- Joins a motor lead to a vehicle's harness plug, inside a plastic socket. Two per unit: 200,000 a year.
- Datum: front of the blade on its centreline.
- Plug side: a flat blade to DIN 46244, 6.3 x 0.8 mm, free over 8 mm.
- Socket: its back wall, 2.5 mm thick, is moulded round the terminal directly behind those 8 mm.
- Behind the wall: 5.5 mm of depth before the motor's steel can. A 2.4 mm insulated lead is welded on there.
- The second terminal lies parallel, flat side to flat side, 9 mm away between centres.
- Current: 12 A running, 25 A fuse.
- Pull along the blade: 50 N, when the plug is dragged off unlatched.
- Damp air, -30 to 70 °C.

With only 5.5 mm behind the wall, the lead can't leave straight back. The terminal therefore turns sideways into a flag, 4 mm deep, that rises 7 mm from the blade's centreline and has a 1.7 mm eye for the lead.

It is a flat stamping from 0.8 mm brass C260, which is the blade's own thickness, so nothing is bent. Tin keeps the contact from tarnishing in damp air.

A second 1.7 mm hole lies in the middle of the back wall. The plastic flows through it and pins the terminal: 50 N over the peg's two shear faces is 11 MPa. The metal left beside this hole is 4.6 x 0.8 mm, so 12 A is 3.3 A/mm². The third hole, 4 mm from the front, takes the plug's detent. The front corners are cut back by 1 mm to lead into the plug.

The part in CadQuery (millimetres):

```python
"""Terminal.

The origin is on the blade's centreline, 10.5 mm behind its front: at the rear face of the socket's back wall.
+X points to the front, and the flag rises toward +Y.
"""

import cadquery as cq

SOCKET_BACK = 2.5
PIN_W = 6.3
PIN_T = 0.8
PIN_L = 8
PIN_HOLE = 1.7
PIN_TIP, FLAG_W, FLAG_H = SOCKET_BACK + PIN_L, 4, 7
PIN_OUTLINE = [(-FLAG_W, -PIN_W / 2), (PIN_TIP - 1, -PIN_W / 2), (PIN_TIP, 1 - PIN_W / 2), (PIN_TIP, PIN_W / 2 - 1),
               (PIN_TIP - 1, PIN_W / 2), (0, PIN_W / 2), (0, FLAG_H), (-FLAG_W, FLAG_H)]
PIN_EYE = (-FLAG_W / 2, FLAG_H - FLAG_W / 2)
PIN_HOLES = [(PIN_TIP - PIN_L / 2, 0), (SOCKET_BACK / 2, 0), PIN_EYE]  # plug's detent, key for the plastic, lead's eye

terminal = (
    cq.Workplane("XY")
    .polyline(PIN_OUTLINE).close()
    .extrude(PIN_T / 2, both=True)
    .edges("|Z").fillet(PIN_T / 2)
    .faces(">Z").workplane(origin=(0, 0, 0))
    .pushPoints(PIN_HOLES)
    .hole(PIN_HOLE)
)

result = terminal
```
